Needed at 500,000 a year, this shaft links the magnet of a drain pump motor to its impeller at 3,000 rpm and up to 0.06 N m, in either direction and with a jolt at each start. Measured from its front end, a pressed-on drive cam occupies the first 9.4 mm and must neither turn nor slide off; a small O-ring rubs at 10.4 mm, a lip seal runs between 15.6 and 19.6 mm, and bushes of 4.05 mm bore sit at 20.5 to 26.5 and 61.5 to 67.5 mm. A plastic core, moulded on from 27.4 to 60.6 mm, carries the magnet, the tube behind closes at 69 mm, and some suds may pass the seals; the side load is 3.2 N, 16 mm ahead of the front bush's middle.

Grit, damp and two rubbing seals call for a hard surface that does not rust: 420 stainless, hardened, with ground journals. It is cut from wire and formed in a header, so groove and knurl are rolled and little metal is wasted.

The diameter is 4 mm and the length 68 mm. Bending at the front bush is 3.2 × 16 / 6.3 = 8 MPa, so stiffness and bearing size matter more than strength.

Two flats, 3 mm apart, drive the cam. Even a plain 3 mm core would see only 60 / 5.3 = 11 MPa in torsion. The flats end at 9.4 mm, so the O-ring runs on a round surface. A groove 1.4 mm wide, 2 mm from the end, takes a bead in the cam and keeps it on.

A 4.2 mm knurl, 20 mm long, gives the moulded core its grip. Both ends are chamfered by 0.3 mm.

The model, in OpenSCAD:

```openscad
// Shaft.

$fn = 96;

SHAFT_D = 4;
SHAFT_Z = [-20, 48];
FLATS = 3;
CAM_Z = -10.6;
NICK_D = 3.6;
NICK_Z = 2;
NICK_W = 1.4;
MAGNET_L = 26;
MAGNET_Z = 11;
KNURL_D = 4.2;
KNURL_Z = [MAGNET_Z + 3, MAGNET_Z + MAGNET_L - 3];
CHAMFER = 0.3;
eps = 0.01;

module shaft() {
    r = SHAFT_D / 2;
    l = SHAFT_Z[1] - SHAFT_Z[0];
    rotate_extrude()
        polygon([
            [0, 0], [r - CHAMFER, 0], [r, CHAMFER],
            [r, l - CHAMFER], [r - CHAMFER, l], [0, l]
        ]);
}

// A knurled seat drives the shaft from the rotor core; two flats drive the cam, and a groove keeps it on
module knurl() {
    translate([0, 0, KNURL_Z[0] - SHAFT_Z[0]])
        cylinder(d = KNURL_D, h = KNURL_Z[1] - KNURL_Z[0]);
}

module flats() {
    for (side = [-1, 1])
        translate([-SHAFT_D / 2 - eps, side * (FLATS + 1) / 2 - 0.5, -eps])
            cube([SHAFT_D + 2 * eps, 1, CAM_Z - SHAFT_Z[0] + eps]);
}

module nick() {
    translate([0, 0, NICK_Z - NICK_W / 2])
        linear_extrude(NICK_W)
            difference() {
                circle(r = SHAFT_D);
                circle(d = NICK_D);
            }
}

difference() {
    union() {
        shaft();
        knurl();
    }
    flats();
    nick();
}
```
